Between the fixed arm and the moving slide of a microscope stand we need a mount that carries the slide's guide and can be set upright.

Datum is a horizontal cross axis in the arm's nose, about which the mount tilts. The arm has a 29 mm slot there, 33 mm high and centred on the axis. Its nose ends 16.5 mm ahead of the axis. From 18 to 44 mm behind the axis, a roof covers the slot 10.5 mm above it. An M8 screw comes through the left cheek on the axis.

The slide has a dovetail groove 36.6 mm wide at its mouth and 5 mm deep, with flanks at 30°, and a gib on the right that leaves 34.1 mm of the mouth free. Its mouth lies 41 mm ahead of the axis. It travels 20 mm each way. An M4 stop screw in it points back, 12 mm right of the middle and 14.5 mm below the axis, and stands 2 mm out of the groove's floor. A brass rack, 9.9 mm wide and 52 mm long, belongs in the middle of the guide, centred 6.5 mm above the axis, with its back in the plane of the groove's mouth. It has two M3 threads in its back, 15 mm above and below its middle.

The microscope pulls down with 15 N, 147 mm ahead of the axis. 150 a year.

The microscope always tips the mount forward, so one pivot and one screw are enough to set it. I give it a tang, 28.9 mm wide for the 29 mm slot and tapped M8 for the pivot screw. A tail runs back from it with an M6 thread 29 mm behind the pivot. The slide with its knobs and the mount itself add about 12 N, some 60 mm ahead of the axis. So the screw there pushes up against the arm's roof with (15 x 147 + 12 x 60) / 29 = 101 N. Where the tail leaves the tang it is 13 mm thick, and 101 N x 18 mm / 814 mm³ is under 3 MPa. Above the tail 2 mm stays free for tilting.

In front stands a plate 64 mm wide and 70 mm high with a raised dovetail over its full height. A 10 mm groove splits the dovetail and seats the rack, which two M3 screws hold from behind.

A slot 44 mm long in the dovetail's right half lets the 4 mm stop screw move exactly 20 mm each way.

Milled from one block of 6061, dovetail and pivot stay true to each other. It is black anodised.

The part in FreeCAD (millimetres):

```python
"""Focus mount. x points right from the middle, y to the rear and z up; the cross axis lies at y = 378, z = 367.5."""

import FreeCAD as App
import Part
from FreeCAD import Vector
from math import radians, tan


def slope(angle):
    return tan(radians(angle))


CLEAR = {2.5: 2.9, 3: 3.4, 4: 4.5, 5: 5.5, 6: 6.6, 8: 9}
COUNTERBORE = {2.5: 5, 3: 6, 4: 8, 5: 10, 6: 11, 8: 15}
ARM_BOTTOM = 351
ARM_TOP = 384
NOSE_Y = 395
PIVOT, TANG_W = (378, 367.5), 29
TANG_TAIL = (416, 363)
UPRIGHT_SCREW = (0, 407)
FOCUS_W = 64
MOUNT_Y = (337, 360)
MOUNT_Z = (330, 400)
PINION_AT = (323, 374)
FOCUS_TRAVEL = 20
RACK_SCREWS, RACK_SCREW_SEAT, FOCUS_STOP = [(0, -15), (0, 15)], MOUNT_Y[0] + 8.8, (12, 353)
DOVETAIL_W = 34
DOVETAIL_H = 5
RACK_W = 10
MOUNT_STEP, MOUNT_SLOPES = MOUNT_Y[0] + 11, [(ARM_BOTTOM, -4), (ARM_TOP + 5, 2)]  # where the mount's back ends, and how far it runs out


def prism(points, direction):
    return Part.Face(Part.makePolygon(points + points[:1])).extrude(direction)


def around(at, w, h):
    return at[0] - w / 2, at[0] + w / 2, at[1] - h / 2, at[1] + h / 2


def slab(x0, x1, y0, y1, z0, z1):
    return Part.makeBox(x1 - x0, y1 - y0, z1 - z0, Vector(x0, y0, z0))


def counterbores(points, d, top, seat, bottom):
    tools = []
    for x, z in points:
        tools.append(Part.makeCylinder(COUNTERBORE[d] / 2, top - seat, Vector(x, seat, z), Vector(0, 1, 0)))
        tools.append(Part.makeCylinder(CLEAR[d] / 2, seat - bottom, Vector(x, bottom, z), Vector(0, 1, 0)))
    return tools


def dovetail():
    half, face, depth = DOVETAIL_W / 2, MOUNT_Y[0], DOVETAIL_H
    return [(-half, face), (half, face), (half + depth * slope(30), face - depth), (-half - depth * slope(30), face - depth)]


half, (face, back), ((low, down), (high, up)) = FOCUS_W / 2, MOUNT_Y, MOUNT_SLOPES

mount = slab(-half, half, face, MOUNT_STEP, *MOUNT_Z)
profile = [(MOUNT_STEP, low + down), (back, low), (back, high), (MOUNT_STEP, high + up)]
mount = mount.multiFuse([
    prism([Vector(-half, y, z) for y, z in profile], Vector(FOCUS_W, 0, 0)),
    slab(-TANG_W / 2, TANG_W / 2 - 0.1, back, PIVOT[0] + 11, ARM_BOTTOM + 4, ARM_TOP - 8),
    slab(-TANG_W / 2, TANG_W / 2 - 0.1, back, *TANG_TAIL, ARM_TOP - 8),
    prism([Vector(x, y, MOUNT_Z[0]) for x, y in dovetail()], Vector(0, 0, MOUNT_Z[1] - MOUNT_Z[0])),
]).removeSplitter()

x0, x1, z0, z1 = around(FOCUS_STOP, 4.2, 2 * FOCUS_TRAVEL + 4)
stop = slab(x0, x1, face - 7, face - 2, z0, z1)
stop = stop.makeFillet(2, [e for e in stop.Edges if abs(e.tangentAt(e.FirstParameter).y) > 0.9])

cuts = [
    Part.makeCylinder(3, ARM_TOP - TANG_TAIL[1], Vector(*UPRIGHT_SCREW, TANG_TAIL[1])),
    slab(-RACK_W / 2, RACK_W / 2, face - 7, face, *MOUNT_Z),
    stop,
    Part.makeCylinder(4, FOCUS_W, Vector(-half, *PIVOT), Vector(1, 0, 0)),
]
cuts += counterbores([(x, z + PINION_AT[1]) for x, z in RACK_SCREWS], 3, NOSE_Y, RACK_SCREW_SEAT, face)
for tool in cuts:
    mount = mount.cut(tool)

result = mount.removeSplitter()
Part.show(result)
```
